- Keeps lint and splashing water out of a robot joint, between its cast housing and its plastic cap.
- Housing rim: a tube of 132 mm outside and 124 mm inside diameter, cut off at 24° to the square section.
- Cap rim: the same outline, 2.5 mm wide, parallel to the housing's rim and 0.8 mm from it.
- Four tabs of the cap reach down inside, out to radius 61.9 mm about the housing's axis.
- The seam is in view from outside.
- The cap comes off for service and goes back on.
- IP54, 0 to 40 °C. 500 a year.

A slanted cut through a round tube is an ellipse, longer by 1 / cos 24° = 1.095. The gasket is therefore a flat elliptical ring, 143.2 × 130.8 mm outside and 136.8 × 125 mm inside, and it needs no forming.

Closed-cell foam does not soak up water and yields under light screws, so it does not bend the plastic rim. At 1.2 mm thick it is squeezed by a third in the 0.8 mm gap, which takes up the unevenness of a moulded rim.

On the housing the outer edge lies 0.6 mm inside the skin. The ring's edges stand square to the slanted rim, so its top, squeezed to 0.8 mm, lies 0.8 × sin 24° = 0.33 mm toward the low end of the seam. An edge only 0.2 mm inside the housing's skin would there stand 0.13 mm outside the cap's; this one stays 0.27 mm inside. At the high end the cap's 2.5 mm rim still bears on 1.6 mm of foam. The inner edge clears the cap's tabs by 0.6 mm at the housing's rim and by 0.4 mm at the top of the unsqueezed ring, as no tab stands at the seam's high end, so they cannot drag it in when the cap goes on. It is bonded to the housing and stays there when the cap comes off.

A die cuts the ring from sheet in one stroke.

CAD program (CadQuery, mm):

```python
"""Elbow gasket."""

import math
import cadquery as cq

WALL = 4
SEAM_SLANT = 24
GASKET_T = 1.2  # closed-cell foam, squeezed by a third in the seam
SLOPE = math.tan(math.radians(SEAM_SLANT))
r = 66

stretch = math.hypot(1, SLOPE)
gasket = (
    cq.Workplane("XY")
    .ellipse((r - 0.6) * stretch, r - 0.6)  # the square edge leans outward at the seam's low end, and stays inside the cap's skin
    .ellipse((r - WALL + 0.5) * stretch, r - WALL + 0.5)
    .extrude(GASKET_T)
)

result = gasket
```
